We need the drive-end cover of an 800 W motor that bolts to an oil-filled gearbox. Zero is the gearbox's mounting face; the motor lies on the minus side.

It closes a tubular motor shell, whose end is at -12 and is bored to 109.91 mm for a depth of 4 mm; behind that the bore is 108 mm. Four M5 screws come through from the motor's rear, on a 60 mm radius at 10, 100, 190 and 280 degrees. The gearbox has a 46 mm locating bore, 6.5 mm deep, and sends four M6 screws in on a 41 mm radius at ±35 and ±90 degrees. Anaerobic sealant on the mounting face keeps the oil in.

The cover carries a 25 x 47 x 12 bearing from -17 to -5, which alone locates the rotor against 141 N of gear thrust either way. A 25 x 37 x 7 shaft seal sits from -2 to +5. The windings begin at -32. Parts reach 90 °C. Yearly need: 2,000.

Two bores, two spigots and eight screw points in one thin cover suit a die casting, so it is A380 with the fits turned afterwards.

Thrust acts both ways, so the bearing enters from the motor side against a shoulder, and a circlip in a 49.5 mm groove holds it from behind. The seat is bored to 46.985 mm, a light press fit. At 90 °C the aluminium has outgrown the ring by 47 x 11e-6 x 70 = 0.036 mm and the grip is gone, so the thrust can't be left to the fit. The shoulder's inner land, cut back 0.5 mm to clear the bearing's inner ring, is 2.5 mm thick, and the seal presses against its other face from the gearbox side.

A 109.87 mm spigot, 3 mm long, centres the shell; one of 45.96 mm, 5 mm long, centres the gearbox. Between them the web is only 4 mm thick. The metal stands where load enters: a boss round the bearing, 12 mm posts for the M6 threads and ears for the M5 threads.

CAD program (FreeCAD, mm):

```python
"""Front shield. The gearbox's mounting face, the brief's zero, lies at z = -50 here; the motor is on the minus side in both."""

import math
import FreeCAD as App
import Part
from FreeCAD import Vector


def sin(a):
    return math.sin(math.radians(a))


def cos(a):
    return math.cos(math.radians(a))


def tan(a):
    return math.tan(math.radians(a))


def polar(r, *angles):
    return [(r * cos(a), r * sin(a)) for a in angles]


def ring(r, count, first=0):
    return polar(r, *[first + 360 * k / count for k in range(count)])


CENTRE = [(0, 0)]
CORE_DRAFT = 2
CAST_STOCK = 0.6
BEARINGS = {"6004": (20, 42, 12), "6005": (25, 47, 12), "6006": (30, 55, 13), "6201": (12, 32, 10), "6202": (15, 35, 11), "6203": (17, 40, 12), "6206": (30, 62, 16)}
SEAL_W = 7
TIGHT_BORE = {size: BEARINGS[size][1] - 0.015 for size in ("6005", "6201", "6206")}  # M7 in aluminium; a ring that a cover closes over slides in H7
LEAD_IN = 0.8  # chamfer at the mouth of each bearing's, seal's and stator's seat
MOTOR_SCREWS = polar(41, 35, 90, -90, -35)
MOTOR_FACE = -50
MOTOR_PILOT = 46
SHELL_TO = -62
SHELL_R = 58.5
STATOR_D = 110
SHELL_BORE = STATOR_D - 0.09  # shrunk on, which centres the stator; the grip is gone at 90 C, so a pin holds it
TIE_ANGLE = 10
TIE_SCREWS = ring(60, 4, TIE_ANGLE)
FRONT_SEAT = -67
MOTOR_SEAL = -52


def turned(profile):
    """Half a section (r, z), revolved about z."""
    points = [Vector(r, 0, z) for r, z in profile]
    face = Part.Face(Part.makePolygon(points + points[:1]))
    return face.revolve(Vector(0, 0, 0), Vector(0, 0, 1), 360)


def pins(points, r, z, length, draft):
    """Round pins along z that narrow from z on; a negative length goes down."""
    way = Vector(0, 0, math.copysign(1, length))
    height = abs(length)
    return [Part.makeCone(r, r - height * tan(draft), height, Vector(x, y, z), way) for x, y in points]


def lugs(points, r, z, length, height):
    """Round-ended, drafted tongues from the points toward the middle."""
    top = r - height * tan(CORE_DRAFT)
    corners = [Vector(-r, 0, 0), Vector(r, 0, 0), Vector(top, 0, height), Vector(-top, 0, height)]
    tongue = Part.Face(Part.makePolygon(corners + corners[:1])).extrude(Vector(0, -length, 0))
    end = Part.makeCone(r, top, height, Vector(0, 0, 0), Vector(0, 0, 1), 180)
    lug = end.fuse(tongue).removeSplitter()
    placed = []
    for x, y in points:
        turn = App.Rotation(Vector(0, 0, 1), math.degrees(math.atan2(y, x)) - 90)
        placed.append(lug.transformed(App.Placement(Vector(x, y, z), turn).toMatrix()))
    return placed


def bore(points, d, z0, z1):
    """Plain holes along z."""
    return [Part.makeCylinder(d / 2, abs(z1 - z0), Vector(x, y, min(z0, z1))) for x, y in points]


def seat_profile(d, mouth, floor):
    """Lead-in and wall of a seat."""
    way = math.copysign(1, floor - mouth)
    return [(d / 2 + LEAD_IN + 0.5, mouth - 0.5 * way), (d / 2, mouth + LEAD_IN * way), (d / 2, floor)]


def bore_seat(d, mouth, floor):
    """A bearing's or seal's seat along z."""
    wall = seat_profile(d, mouth, floor)
    return turned([(0, wall[0][1]), *wall, (0, floor)])


def cored(points, d, z0, z1):
    """The tapered holes that pins of the die leave for bores of diameter d, open at z0."""
    return pins(points, d / 2 - 0.4, z0, z1 - z0, CORE_DRAFT)


PILOT_R, FRONT_STOP, MOTOR_SEAL_D, MOTOR_LAND_D, MOTOR_RELIEF_D = SHELL_BORE / 2 - 0.02, FRONT_SEAT + BEARINGS["6005"][2], 37, 32, 39
FRONT_MOUTH, FRONT_GROOVE = FRONT_SEAT - 6, (49.5, 1.85)  # a circlip DIN 472 47 x 1.75 holds the front bearing against the helical pinion's thrust
FRONT_FACE = [(17, MOTOR_FACE + 5), (MOTOR_PILOT / 2 - 0.02 - 0.5, MOTOR_FACE + 5), (MOTOR_PILOT / 2 - 0.02, MOTOR_FACE + 5 - 0.5), (MOTOR_PILOT / 2 - 0.02, MOTOR_FACE), (67, MOTOR_FACE)]
FRONT_PILOT = [(50, SHELL_TO - 3), (PILOT_R - 0.5, SHELL_TO - 3), (PILOT_R, SHELL_TO - 3 + 0.5), (PILOT_R, SHELL_TO), (67, SHELL_TO)]


def front_casting():
    s, face = CAST_STOCK, MOTOR_FACE + CAST_STOCK
    shield = turned([(0, face + 5), (23.5, face + 5), (23.8, face), (SHELL_R - 0.4, face), (SHELL_R, SHELL_TO - s), (55.8, SHELL_TO - s), (55.6, SHELL_TO - 3 - s), (0, SHELL_TO - 3 - s)])
    shield = shield.multiFuse(lugs(TIE_SCREWS, 5.5, SHELL_TO - s, 5, face - SHELL_TO + s)).removeSplitter()

    cavity = turned([(0, FRONT_SEAT - 1), (52.5, FRONT_SEAT - 1), (51.7, MOTOR_FACE - 4), (0, MOTOR_FACE - 4)])
    rim = [e for e in cavity.Edges if isinstance(e.Curve, Part.Circle) and abs(e.CenterOfMass.z - (MOTOR_FACE - 4)) < 1e-3]
    shield = shield.cut(cavity.makeFillet(2, rim))

    bosses = pins(CENTRE, 28, MOTOR_FACE - 3, FRONT_MOUTH - MOTOR_FACE + 3, 3)
    bosses += pins(MOTOR_SCREWS, 6, MOTOR_FACE - 3, -11, 3)
    shield = shield.multiFuse(bosses).removeSplitter()

    for core in (
        cored(CENTRE, BEARINGS["6005"][1], FRONT_MOUTH, FRONT_STOP - s)
        + cored(CENTRE, MOTOR_LAND_D + 0.8, FRONT_STOP - 1, MOTOR_SEAL + 1)
        + cored(CENTRE, MOTOR_SEAL_D, face + 5, MOTOR_SEAL + s)
    ):
        shield = shield.cut(core)
    return shield


shield = front_casting()
cuts = [
    turned([*FRONT_FACE, (67, 0), (17, 0)]),
    turned([*FRONT_PILOT, (67, -80), (50, -80)]),
    bore_seat(TIGHT_BORE["6005"], FRONT_MOUTH, FRONT_STOP),
    *bore(CENTRE, FRONT_GROOVE[0], FRONT_SEAT - FRONT_GROOVE[1], FRONT_SEAT),
    *bore(CENTRE, MOTOR_RELIEF_D, FRONT_STOP, FRONT_STOP + 0.5),
    bore_seat(MOTOR_SEAL_D, MOTOR_SEAL + SEAL_W, MOTOR_SEAL),
    *bore(TIE_SCREWS, 5, SHELL_TO, MOTOR_FACE),
    *bore(MOTOR_SCREWS, 6, SHELL_TO - 3, MOTOR_FACE),
]
for tool in cuts:
    shield = shield.cut(tool)

result = shield.removeSplitter()
Part.show(result)
```
